A small servo motor hangs in an opening of a robot's wrist and drives a toothed belt above it. This part holds the motor and lets the belt be tightened. Origin: the motor's axis on the wrist's machined face; x is the belt's direction.

- Wrist: 64 mm square opening, with notches 28 mm wide reaching to y = ±44, and four M4 threads on 44 × 79 mm (x, y).
- Motor: 60 mm square flange, level with the wrist's face; spigot 50 mm across, 3 mm high; four M5 clearance holes on a 70 mm circle, screws from the motor's side.
- The pulley's rim starts 6 mm above the face.
- Cables up to 6.5 mm thick rise through the notches, 36 to 38 mm from the axis in y. In the notch at +y two of them end in in-line connectors, 11 × 10 and 9 × 8 mm (x, y), which stand side by side through the face and hang loose on their cables.
- The motor must shift 1.5 mm each way along x and hold against 250 N of belt pull.
- Closed, dry space; 400 a year.

Only 6 mm is free under the pulley's rim, so the part is a flat plate 5 mm thick. S235 gives the motor's M5 screws a full 5 mm of steel thread, where aluminium would strip sooner. It is laser cut, tapped and zinc plated.

The plate measures 62 × 92 mm and bridges the opening in y, where the wrist's threads lie. Each M4 screw passes a slot 4.5 mm wide with 3 mm between its end centres, which gives the 1.5 mm each way. Four tightened M4 screws hold 250 N by friction with a wide margin.

The central hole is 50.2 mm, so the motor's spigot centres in it and doesn't reach through.

At each end in y a notch 24 mm wide cuts in to 31 mm from the axis. With the wrist's own notch it leaves 13 mm for the cables, which can then rise beside the motor without being pinched. The two connectors take 20 mm of the 24 mm width and at most 10 mm of the 13 mm, and being loose they give way when the plate shifts.

The model, in FreeCAD:

```python
"""Motor plate. Slides on its slots to tighten the belt"""

import math
import FreeCAD as App
import Part
from FreeCAD import Vector


def polar(radius, angle):
    return radius * math.cos(math.radians(angle)), radius * math.sin(math.radians(angle))


def ring(diameter, count, start=0):
    return [polar(diameter / 2, start + 360 * k / count) for k in range(count)]


def corners(length, width, x=0, y=0):
    return [(x + i * length / 2, y + j * width / 2) for i, j in ((1, 1), (-1, 1), (-1, -1), (1, -1))]


CLEARANCE = {3: 3.4, 4: 4.5, 5: 5.5, 6: 6.6, 8: 9, 10: 11, 12: 13.5, 16: 17.5}


def rounded_box(length, width, height, radius, x=0, y=0):
    """A box centred on (x, y), with its upright edges rounded."""
    box = Part.makeBox(length, width, height, Vector(x - length / 2, y - width / 2, 0))
    upright = [e for e in box.Edges if e.BoundBox.ZLength > height / 2]
    return box.makeFillet(radius, upright)


def slot(x, y, travel, width, height):
    """A slot along x, with round ends, centred on (x, y)."""
    a, r = travel / 2, width / 2
    wire = Part.Wire([
        Part.LineSegment(Vector(x - a, y - r, 0), Vector(x + a, y - r, 0)).toShape(),
        Part.Arc(Vector(x + a, y - r, 0), Vector(x + a + r, y, 0), Vector(x + a, y + r, 0)).toShape(),
        Part.LineSegment(Vector(x + a, y + r, 0), Vector(x - a, y + r, 0)).toShape(),
        Part.Arc(Vector(x - a, y + r, 0), Vector(x - a - r, y, 0), Vector(x - a, y - r, 0)).toShape(),
    ])
    return Part.Face(wire).extrude(Vector(0, 0, height))


J5_MOTOR_SQUARE = 60
J5_MOTOR_SPIGOT = (50, 3)  # diameter, height
J5_MOTOR_CIRCLE = 70
J5_MOTOR_SCREW = 5
NOTCH = (28, 88)
MOTOR_PLATE, BELT_TRAVEL = (62, 92, 5), 3
PLATE_BOLT = 4
PLATE_BOLT_SPOTS = corners(44, 79)

length, height, thick = MOTOR_PLATE
plate = rounded_box(length, height, thick, 4)

cuts = [Part.makeCylinder(J5_MOTOR_SPIGOT[0] / 2 + 0.1, thick)]
for x, y in PLATE_BOLT_SPOTS:
    cuts.append(slot(x, y, BELT_TRAVEL, CLEARANCE[PLATE_BOLT], thick))
for y in (height / 2, -height / 2):
    cuts.append(rounded_box(NOTCH[0] - 4, height - J5_MOTOR_SQUARE - 2, thick, 3, 0, y))
for x, y in ring(J5_MOTOR_CIRCLE, 4, 45):
    cuts.append(Part.makeCylinder(J5_MOTOR_SCREW / 2, thick, Vector(x, y, 0)))

result = plate.cut(cuts)
Part.show(result)
```
